- Carries a cable chain above a moving cross beam, while a slide travels along underneath and in front of it.
- Datum: middle of the beam's length and width, at the height of the tray's supports; x along, y rearward, z up.
- Supports: two brackets, x ±487 to ±513, each with M4 threads at x ±500, y 16 and 64. The right one can shift by up to 1 mm against the left, and must stay free to do so.
- The chain is 50 mm wide and 25 mm high and runs at y 35. Its fixed end needs M4 threads at x −438, y 23 and 47. Chain and cables weigh about 2 kg.
- The slide's top passes at z −10, upright plates on it at y −15, and its shelf at z 117.
- Everything moves at 12 m/s² along y. 150 needed a year.

The tray rides with the beam, so it is thin: 1.5 mm galvanised sheet, laser-cut and folded into a channel. Its walls, 37 mm high, give the stiffness and keep the 25 mm chain from sliding off sideways at 12 m/s². Over the 974 mm between the brackets, the chain and the tray's own weight bend it by about 0.1 mm.

The channel runs from y −7 to y 99, which leaves 8 mm to the upright plates. The walls end at x ±468, short of the brackets, and only the flat floor goes on to x ±510 to lie on them.

The left end has two 4.5 mm holes and is screwed fast. The right end has two 8 mm holes for 6 mm flanged bushes slightly longer than the sheet is thick. The screws tighten on the bushes, and the tray can slide 1 mm any way.

Two 5.4 mm holes take pressed-in nuts for the chain's end.

The model, in CadQuery:

```python
"""X tray. Spans between the beam brackets, fast on the left one and floating on the right, so that the right bracket stays free to shift."""

import cadquery as cq

CLEARANCE = {3: 3.4, 4: 4.5, 5: 5.5, 6: 6.6, 8: 9.0}
CLINCH_HOLE = 5.4
X_BEAM_L = 966
LEAF_T = 2
BEAM_SHIM = 2  # between the bracket and the leaf spring that joins it to the beam's end
BRACKET_T = 26
X_TRAY_SCREWS = (16, 64)
LEAF_AT = X_BEAM_L / 2
BRACKET_AT = LEAF_AT + LEAF_T + BEAM_SHIM + BRACKET_T / 2
TRAY_T = 1.5
X_TRAY_SIDES, X_TRAY_H, X_TRAY_WALL_L, X_TRAY_L, X_TRAY_HOLE = (-7, 99), 37, 936, 1020, (433, 38, 40, 24)
BUSH_HOLE = 8
CHAIN_END_HOLES = (-28, 24)
X_CHAIN_AT = 35
X_CHAIN_PINS = (-410, 74)


def row(count, pitch, middle=0):
    return [middle + pitch * (k - (count - 1) / 2) for k in range(count)]


def pair(span, middle=0):
    return row(2, span, middle)


def block(length, width, height, at):
    """A box that stands on the point at."""
    return cq.Workplane("XY", origin=at).box(length, width, height, centered=(True, True, False))


def chain_end_holes(pin, across):
    """(along, across) of the two screws of a chain's end bracket."""
    return [(pin + CHAIN_END_HOLES[0], y) for y in pair(CHAIN_END_HOLES[1], across)]


front, rear = X_TRAY_SIDES
middle, width = (front + rear) / 2, rear - front

channel = block(X_TRAY_WALL_L, width, X_TRAY_H, (0, middle, 0)).edges("|X and <Z").fillet(2 * TRAY_T)
inside = (
    block(X_TRAY_WALL_L, width - 2 * TRAY_T, X_TRAY_H - TRAY_T, (0, middle, TRAY_T))
    .edges("|X and <Z")
    .fillet(TRAY_T)
)
floor = block(X_TRAY_L, width - 8 * TRAY_T, TRAY_T, (0, middle, 0)).edges("|Z").fillet(4)
window = block(*X_TRAY_HOLE[2:], TRAY_T, (*X_TRAY_HOLE[:2], 0)).edges("|Z").fillet(2)

tray = (
    channel.cut(inside)
    .union(floor)
    .cut(window)
    .copyWorkplane(cq.Workplane("XY", origin=(0, 0, TRAY_T)))
    .pushPoints([(-BRACKET_AT, y) for y in X_TRAY_SCREWS])
    .hole(CLEARANCE[4])
    .pushPoints([(BRACKET_AT, y) for y in X_TRAY_SCREWS])
    .hole(BUSH_HOLE)
    .pushPoints(chain_end_holes(X_CHAIN_PINS[0], X_CHAIN_AT))
    .hole(CLINCH_HOLE)
)

result = tray
```
